- Carries the idler at the far end of a belt axis and stops the carriage. 600 a year.
- Datum: centre line, inner face (y = 0), base underside (z = 0).
- Deck at z 30: M5 threads at (±51, 9), (±51, 31.5); 5 mm pins, 6 high, at (±43, 20); ridges 2.5 high, 33 to 36.5 out.
- Fixed shaft 10 x 62 at y 31.5, z 50, with vertical M4 screws 25 out; it must lift out upward.
- Pulley with clips 33 long, flanges 36 in diameter. Belt pull 1,000 N toward y = 0.
- Two bumpers, 22 x 13 x 26, M4, at (±32.5, z 60.5), standing 12 proud; 5.4 kN together.
- Top cover, 116 inside, slides on from outside and rests at z 74; M4 at (±43, 47).
- End cover on the outer face, y 60: M4 at (±30, z 55).

Seats on four sides and an open pocket make this a milled 6061 billet, underside first, since everything is measured from there.

The pulley runs in a pocket 36 wide, open toward the belt. A cross slot 10 wide holds the shaft on both sides of it, and a saddle cut 20 wide above lets the shaft drop in. The belt pulls the shaft against the slot's wall, so its screws only hold it down and keep it from turning.

The bumpers sit in a recess 14 deep. Behind it 7.5 mm of wall is left before the saddle. Each bumper's 2.7 kN acts 8.5 above the saddle's floor; on 26.5 mm of that wall alone this gives 92 MPa, to be proved in a crash test. Both pins take the thrust along the travel, because one hole is a slot across it.

A relief under the foot clears the ridges, and a 30 degree ramp lifts the cover on.

CAD program (build123d, mm):

```python
"""Idler block."""

import math
from collections import namedtuple
from build123d import *

AXIS_Z = 50
BASE_L = 1842
DECK_Z = 30
LEDGE_Z = 74
COVER_SCREW_X = 43
COVER_SCREW_Y = 13
RAMP_ANGLE = 30
BLOCK_RAMP = 3
BLOCK_W = 115
IDLER_BLOCK_L = 60
RELIEF_W = 75
RELIEF_Z = 33.5
CROWN_Z = 80
BLOCK_SCREW_X, BLOCK_SCREW_SEAT, BLOCK_DOWEL_X = 51, 66, 43
IDLER_BLOCK_SCREW_Y, IDLER_BLOCK_DOWEL_Y = 9, 20
IDLER_POCKET_W, IDLER_POCKET_L, SADDLE_W, SADDLE_Z = 36, 53, 20, 52
BUMPER_X = 32.5
BUMPER_Z = 60.5
RECESS_W, RECESS_Z, RECESS_DEPTH, RECESS_R = 89, 47, 14, 8.5  # holds the bumpers, with room for them to bulge
END_COVER_SCREW = (30, 55)
DRIVE_Y = -54
POCKET_R = 8.5
Belt = namedtuple("Belt", "pitch width cord back tooth crown flank offset tip")
LONG_BELT = Belt(5, 25, 0.57, 1.88, 1.93, 1.44, 2.54, 1.03, 0.5)  # 5GT
LONG_BELT_TEETH = 767
DRIVE_TEETH = 20
IDLER_Y = DRIVE_Y + (LONG_BELT_TEETH - DRIVE_TEETH) * LONG_BELT.pitch / 2
IDLER_BLOCK_Y = BASE_L - IDLER_BLOCK_L
B6900 = (10, 22, 6, 13.8)
IDLER_SHAFT_L = 62
IDLER_SCREW_X = 25
THREADS = {3: (0.5, 3.4, 6.5), 4: (0.7, 4.5, 8), 5: (0.8, 5.5, 10), 6: (1, 6.6, 11)}
DRILL_POINT, MOUTH = 140, 0.3
FREE_FIT = 0.02
SLOT_RUN = 1  # the second dowel of a pair goes into a slot that is so much longer than wide, toward the first
WAYS = {"+X": (1, 0, 0), "-X": (-1, 0, 0), "+Y": (0, 1, 0), "-Y": (0, -1, 0), "+Z": (0, 0, 1), "-Z": (0, 0, -1)}
Holes = namedtuple("Holes", "name face points d depth through thread ream length cbore sink", defaults=(0, 0, 0, None, 0))


def tapped(name, face, points, m, length, through=False):
    pitch = THREADS[m][0]
    return Holes(name, face, points, round(m - pitch, 1), length if through else length + 3 * pitch, through, thread=m, length=length)


def reamed(name, face, points, d, fit, length, through=False):
    return Holes(name, face, points, d - 0.2, length if through else length + 1, through, ream=d + fit, length=length)


def clearance(name, face, points, m, depth, seat=0, sink=0):
    return Holes(name, face, points, THREADS[m][1], depth, True, cbore=(THREADS[m][2], seat) if seat else None, sink=sink)


def hole_outline(holes):
    """Half the section of a hole, from its mouth down."""
    r = (holes.thread or holes.ream or holes.d) / 2
    if holes.cbore:
        points = [(holes.cbore[0] / 2, 0), (holes.cbore[0] / 2, -holes.cbore[1]), (r, -holes.cbore[1])]
    elif holes.sink:
        points = [(holes.sink / 2, 0), (r, r - holes.sink / 2)]
    elif holes.thread or holes.ream:
        points = [(r + MOUTH, 0), (r, -MOUTH)]
    else:
        points = [(r, 0)]
    if holes.through:
        return [(0, 0), *points, (r, -holes.depth), (0, -holes.depth)]
    if holes.length:
        points += [(r, -holes.length), (holes.d / 2, -holes.length)]
    point = holes.d / 2 / math.tan(math.radians(DRILL_POINT / 2))
    return [(0, 0), *points, (holes.d / 2, -holes.depth), (0, -holes.depth - point)]


def drill(*hole_sets):
    """Cuts sets of holes from the part that is being built."""
    for holes in hole_sets:
        tool = Solid.revolve(Face(Wire.make_polygon([(r, 0, z) for r, z in hole_outline(holes)])), 360, Axis.Z)
        with Locations(*[Plane(point, z_dir=WAYS[holes.face]) for point in holes.points]):
            add(tool, mode=Mode.SUBTRACT)


Slot = namedtuple("Slot", "name face point width depth")


def dowel_slot(slot):
    """Cuts a slot along x, with its lead-in, from the part that is being built."""
    mouth = Plane(slot.point, x_dir=(1, 0, 0), z_dir=WAYS[slot.face])
    for width, depth, taper in ((slot.width, slot.depth, 0), (slot.width + 2 * MOUTH, MOUTH, 45)):
        with BuildSketch() as sketch:
            SlotCenterToCenter(SLOT_RUN, width)
        extrude(mouth * sketch.sketch, -depth, taper=taper, mode=Mode.SUBTRACT)


def both(x):
    return (-x, x)


def rounded_edges(corners):
    """The outline's corners as (start, middle, end) of their arcs; a sharp corner is one point."""
    arcs = []
    for before, corner, after in zip([corners[-1], *corners], corners, [*corners[1:], corners[0]]):
        at, radius = Vector(corner[:2]), corner[2] if len(corner) > 2 else 0
        back, on = (Vector(before[:2]) - at).normalized(), (Vector(after[:2]) - at).normalized()
        half = math.acos(max(-1, min(1, back.dot(on)))) / 2
        reach = radius / math.tan(half)
        arcs.append((at + back * reach, at + (back + on).normalized() * (radius / math.sin(half) - radius), at + on * reach) if radius else (at,))
    return arcs


def outline(corners):
    arcs = rounded_edges(corners)
    with BuildSketch() as sketch:
        with BuildLine():
            for arc, following in zip(arcs, [*arcs[1:], arcs[0]]):
                if len(arc) == 3:
                    ThreePointArc(*arc)
                if (following[0] - arc[-1]).length > 1e-6:
                    Line(arc[-1], following[0])
        make_face()
    return sketch.sketch


def rectangle(x0, x1, y0, y1, radius=0):
    return [(x0, y0, radius), (x1, y0, radius), (x1, y1, radius), (x0, y1, radius)]


def along_y(corners, y0, y1, mode=Mode.ADD):
    """Extrudes a section of (x, z) corners along the travel."""
    extrude(Plane.XZ.offset(-y0) * outline(corners), y1 - y0, dir=(0, 1, 0), mode=mode)


def along_x(corners, x0, x1, mode=Mode.ADD):
    """Extrudes a section of (y, z) corners across the travel."""
    extrude(Plane.YZ.offset(x0) * outline(corners), x1 - x0, dir=(1, 0, 0), mode=mode)


def along_z(corners, z0, z1, mode=Mode.ADD):
    extrude(Plane.XY.offset(z0) * outline(corners), z1 - z0, dir=(0, 0, 1), mode=mode)


def ramp_run(height):
    return height / math.tan(math.radians(RAMP_ANGLE))


def ramp(y, z, height):
    """The corner at (y, z) that a lead-in takes off: from a top edge, or with a negative height from a bottom one."""
    return [(y, z), (y - math.copysign(ramp_run(height), y), z), (y, z - height)]


IDLER_AT = IDLER_Y - IDLER_BLOCK_Y
END_COVER_HOLES = [(x, END_COVER_SCREW[1]) for x in both(END_COVER_SCREW[0])]
BLOCK_DOWEL_DEPTH = 7
BUMPER_RECESS = rectangle(*both(RECESS_W / 2), RECESS_Z, CROWN_Z + RECESS_R, RECESS_R)
IDLER_SHAFT_D = B6900[0]
IDLER_SEAT_Z = AXIS_Z - IDLER_SHAFT_D / 2
IDLER_POCKET = rectangle(-IDLER_POCKET_W / 2, IDLER_POCKET_W / 2, -POCKET_R - 2, IDLER_POCKET_L, POCKET_R)
IDLER_SLOT = rectangle(-IDLER_SHAFT_L / 2 - 4, IDLER_SHAFT_L / 2 + 4, IDLER_AT - IDLER_SHAFT_D / 2, IDLER_AT + IDLER_SHAFT_D / 2, 4.5)
IDLER_BLOCK_HOLES = [
    tapped("cover screws", "+Z", [(x, IDLER_BLOCK_L - COVER_SCREW_Y, LEDGE_Z) for x in both(COVER_SCREW_X)], 4, 9.5),
    clearance("front base screws", "+Z", [(x, IDLER_BLOCK_SCREW_Y, LEDGE_Z) for x in both(BLOCK_SCREW_X)], 5, LEDGE_Z - DECK_Z, LEDGE_Z - BLOCK_SCREW_SEAT),
    clearance("rear base screws", "+Z", [(x, IDLER_AT, SADDLE_Z) for x in both(BLOCK_SCREW_X)], 5, SADDLE_Z - DECK_Z),
    tapped("idler screws", "-Z", [(x, IDLER_AT, RELIEF_Z) for x in both(IDLER_SCREW_X)], 4, IDLER_SEAT_Z - RELIEF_Z, True),
    reamed("base dowel", "-Z", [(-BLOCK_DOWEL_X, IDLER_BLOCK_DOWEL_Y, DECK_Z)], 5, FREE_FIT, BLOCK_DOWEL_DEPTH),
    tapped("bumper screws", "-Y", [(x, RECESS_DEPTH, BUMPER_Z) for x in both(BUMPER_X)], 4, IDLER_AT - SADDLE_W / 2 - RECESS_DEPTH, True),
    tapped("end cover screws", "+Y", [(x, IDLER_BLOCK_L, z) for x, z in END_COVER_HOLES], 4, 9),
]
IDLER_BLOCK_SLOT = Slot("base dowel slot", "-Z", (BLOCK_DOWEL_X, IDLER_BLOCK_DOWEL_Y, DECK_Z), 5 + FREE_FIT, BLOCK_DOWEL_DEPTH)

with BuildPart() as part:
    along_y(rectangle(-BLOCK_W / 2, BLOCK_W / 2, DECK_Z, LEDGE_Z), 0, IDLER_BLOCK_L)
    along_y(rectangle(-RELIEF_W / 2, RELIEF_W / 2, DECK_Z, RELIEF_Z), 0, IDLER_BLOCK_L, Mode.SUBTRACT)
    along_z(IDLER_POCKET, DECK_Z, LEDGE_Z, Mode.SUBTRACT)
    along_z(rectangle(-BLOCK_W / 2, BLOCK_W / 2, IDLER_AT - SADDLE_W / 2, IDLER_AT + SADDLE_W / 2), SADDLE_Z, LEDGE_Z, Mode.SUBTRACT)
    along_z(IDLER_SLOT, IDLER_SEAT_Z, SADDLE_Z, Mode.SUBTRACT)
    along_y(BUMPER_RECESS, 0, RECESS_DEPTH, Mode.SUBTRACT)
    along_x(ramp(IDLER_BLOCK_L, LEDGE_Z, BLOCK_RAMP), *both(BLOCK_W / 2), Mode.SUBTRACT)
    drill(*IDLER_BLOCK_HOLES)
    dowel_slot(IDLER_BLOCK_SLOT)

result = part.part
```
